Round the edge of a porthole's insect screen goes a soft binding that holds the screen in an upright wall, closes the gap to the bore against insects, and still lets it be pulled out by hand. The bore is 201 mm across, with a ledge 195 mm inside for the binding to rest on; the screen's edge is 196 mm across and flat over its outer 2 mm, made of 0.6 mm sheet with 0.5 mm mesh under it, and the whole screen weighs under 50 g. Sun, salt water and a few removals each season are its life, and the boatyard's orders come to 2,000 a year.

Holding 50 g needs little force, so a thin fin does the work rather than a squeezed ring, which would make the screen hard to pull out.

The body is a channel with 1 mm walls round a 1.1 mm slot, just the thickness of sheet and mesh together. It covers 2 mm of the edge and hides the mesh's cut strands. Its bore of 192 mm stretches by only 2 per cent to pass over the 196 mm edge.

Outside, the body measures 198 mm and rests on the ledge by 1.5 mm. From it a fin 0.8 mm thick reaches 202 mm, so the bore folds it over by 0.5 mm. This closes the gap and keeps the screen central, but the grip is light.

It is moulded as a whole ring in EPDM of 45 Shore A, soft enough to fold and good in sun and salt.

The model, in CadQuery:

```python
"""Screen seal. A rubber channel binds the edges of frame and mesh; it lies on the seat, and its fin bends over in the bore and holds it there."""

import cadquery as cq

PLATE_T = 3
SPIGOT_D = 207
BORE_R = SPIGOT_D / 2 - PLATE_T
SCREEN_T = 0.6
SCREEN_D = 196
MESH_T = 0.5
SEAL_BORE, SEAL_WALL, FIN_T, FIN_TIGHT = 192, 1, 0.8, 0.5  # the seal's channel and fin

fin = cq.Workplane("XY", origin=(0, 0, -MESH_T)).circle(BORE_R + FIN_TIGHT).extrude(FIN_T)
screen = cq.Workplane("XY", origin=(0, 0, -MESH_T)).circle(SCREEN_D / 2).extrude(MESH_T + SCREEN_T)

seal = (
    cq.Workplane("XY", origin=(0, 0, -MESH_T - SEAL_WALL))
    .circle(SCREEN_D / 2 + SEAL_WALL)
    .extrude(MESH_T + SCREEN_T + 2 * SEAL_WALL)
    .edges("%CIRCLE")
    .fillet(SEAL_WALL / 2)
    .union(fin)
    .faces(">Z")
    .workplane(origin=(0, 0, 0))
    .hole(SEAL_BORE)
    .cut(screen)
)

result = seal
```
